We need the bladed half of a centrifugal fan wheel that makes 3 kPa at 23,000 rpm from about 20 W, and survives 24,000 rpm in damp air. It is fixed on a knurled brass bush 5.5 mm across and 9 mm long, with a 2 mm wide groove of 4.5 mm diameter round its middle; the bush's upper end is the datum, and a fixed plate stands 1.5 mm above it. An M3 nut with right-hand thread clamps the bush from below against the shaft's shoulder, and the wheel turns clockwise seen from above. From below, a conical plastic shroud is joined on for good: its inner face runs from 24.6 mm diameter at 9.7 mm below the datum to 66 mm at 6 mm below, and air enters through its eye. The wheel must come out nearly balanced. The yearly quantity is 50,000.

Speed decides the material. At 24,000 rpm a 66 mm rim moves at 83 m/s, and a free ring of PC-ABS would carry 1,150 x 83² = 8 MPa. That is low for this plastic, which also welds well to a shroud of the same kind.

The back is a flat disc 1.5 mm thick. Nine blades stand on it, 1.5 mm thick at the root and curved backward. They are about 8 mm high at the eye and 4.5 mm at the rim, following the shroud's cone. All of them draw straight out of one mould half.

The hub is moulded round the brass bush, and plastic fills the groove, so the bush can't pull out; its knurl keeps it from turning. Each blade's edge has a ridge 0.35 mm high that melts in ultrasonic welding. The blades' inner ends reach into the shroud's eye with 0.08 mm of play and centre it before the weld.

The model, in CadQuery:

```python
"""Impeller, with Z upward on its axis; the datum, the bush's upper end, lies at Z = 24."""

import math
import cadquery as cq

DRAFT = 1.0
RIDGE_W, RIDGE_TIP, RIDGE_H = 0.6, 0.2, 0.35  # energy director of an ultrasonic weld
EYE_Z = 9.5
IMPELLER_R, IMPELLER_Z, IMPELLER_T, BLADES = 33, 22.5, 1.5, 9
SHROUD_EYE_R = 12.3
SHROUD_EYE_Z = 14.3
SHROUD_RIM_Z = 18
IMPELLER_HUB_R = 4.4
BUSH_D = 5.5
BUSH_L = 9
BUSH_GROOVE_D = 4.5
BUSH_GROOVE_W = 2
IMPELLER_HUB_Z = IMPELLER_Z + IMPELLER_T - BUSH_L
BLADE_T = 1.5


def polar(radius, degrees):
    return radius * math.cos(math.radians(degrees)), radius * math.sin(math.radians(degrees))


def turned(points):
    """Revolves an outline of (radius, z) about Z."""
    return cq.Workplane("XZ").polyline(points).close().revolve(360, (0, 0, 0), (0, 1, 0))


def mirrored(half):
    """A whole outline from the points of its right half."""
    return half + [(-x, y) for x, y in reversed(half)]


BUSH_OUTLINE = [(0, 0), (BUSH_D / 2, 0), (BUSH_D / 2, (BUSH_L - BUSH_GROOVE_W) / 2), (BUSH_GROOVE_D / 2, (BUSH_L - BUSH_GROOVE_W) / 2),
                (BUSH_GROOVE_D / 2, (BUSH_L + BUSH_GROOVE_W) / 2), (BUSH_D / 2, (BUSH_L + BUSH_GROOVE_W) / 2), (BUSH_D / 2, BUSH_L), (0, BUSH_L)]


def blade_section(path, z, r):
    """The blade's outline at height z: a slot along the path, with ends of radius r."""
    def spot(t, along, aside):
        p, h = path.positionAt(t), path.tangentAt(t)
        return p.x + along * h.x - aside * h.y, p.y + along * h.y + aside * h.x

    return (
        cq.Workplane("XY", origin=(0, 0, z))
        .moveTo(*spot(0, 0, -r))
        .threePointArc(spot(0.5, 0, -r), spot(1, 0, -r))
        .threePointArc(spot(1, r, 0), spot(1, 0, r))
        .threePointArc(spot(0.5, 0, r), spot(0, 0, r))
        .threePointArc(spot(0, -r, 0), spot(0, 0, -r))
        .close()
        .val()
    )


def drafted_blade(path, z0, z1):
    """A blade from z0 down to z1, narrowing on the way."""
    tip_r = BLADE_T / 2 - (z0 - z1) * math.tan(math.radians(DRAFT))
    sections = [blade_section(path, z1, tip_r), blade_section(path, z0, BLADE_T / 2)]
    return cq.Workplane(obj=cq.Solid.makeLoft(sections, True))


def blade_ridge(path):
    """The energy director along a blade's edge; its tip lies on the shroud's cone."""
    slope, sections = (SHROUD_RIM_Z - SHROUD_EYE_Z) / (IMPELLER_R - SHROUD_EYE_R), []
    outline = mirrored([(RIDGE_TIP / 2, 0), (RIDGE_W / 2, RIDGE_H), (RIDGE_W / 2, RIDGE_H + 0.5)])
    for k in range(7):
        spot, heading = path.positionAt(0.12 + 0.14 * k), path.tangentAt(0.12 + 0.14 * k)
        foot = spot + cq.Vector(0, 0, SHROUD_EYE_Z + slope * (spot.Length - SHROUD_EYE_R))
        plane = cq.Plane(origin=foot, xDir=cq.Vector(0, 0, 1).cross(heading), normal=heading)
        sections.append(cq.Workplane(plane).polyline(outline).close().val())
    return cq.Workplane(obj=cq.Solid.makeLoft(sections))


def make_impeller():
    impeller = (
        turned([(0, IMPELLER_Z + IMPELLER_T), (IMPELLER_R, IMPELLER_Z + IMPELLER_T), (IMPELLER_R, IMPELLER_Z),
                (IMPELLER_HUB_R + 0.2, IMPELLER_Z), (IMPELLER_HUB_R, IMPELLER_HUB_Z), (0, IMPELLER_HUB_Z)])
        .edges(cq.selectors.RadiusNthSelector(1)).fillet(1.5)  # hub's root
        .edges("<Z").fillet(1)
    )
    # curved backward; the wheel turns so that its drag tightens the nut
    path = (
        cq.Workplane("XY")
        .moveTo(*polar(SHROUD_EYE_R - 1.5, 0))
        .threePointArc(polar(22, 36), polar(IMPELLER_R - 1, 62))
        .val()
    )
    one = drafted_blade(path, IMPELLER_Z, SHROUD_EYE_Z - 1.2)
    # The blades' inner ends enter the shroud's eye, and centre it
    seat = turned([(SHROUD_EYE_R - 0.08, SHROUD_EYE_Z + RIDGE_H), (IMPELLER_R, SHROUD_RIM_Z + RIDGE_H), (IMPELLER_R, EYE_Z), (SHROUD_EYE_R - 0.18, EYE_Z)])
    finished = one.cut(seat).union(blade_ridge(path))
    for k in range(BLADES):
        impeller = impeller.union(finished.rotate((0, 0, 0), (0, 0, 1), 360 / BLADES * k))
    return impeller.cut(turned(BUSH_OUTLINE).translate((0, 0, IMPELLER_HUB_Z)))


result = make_impeller()
```
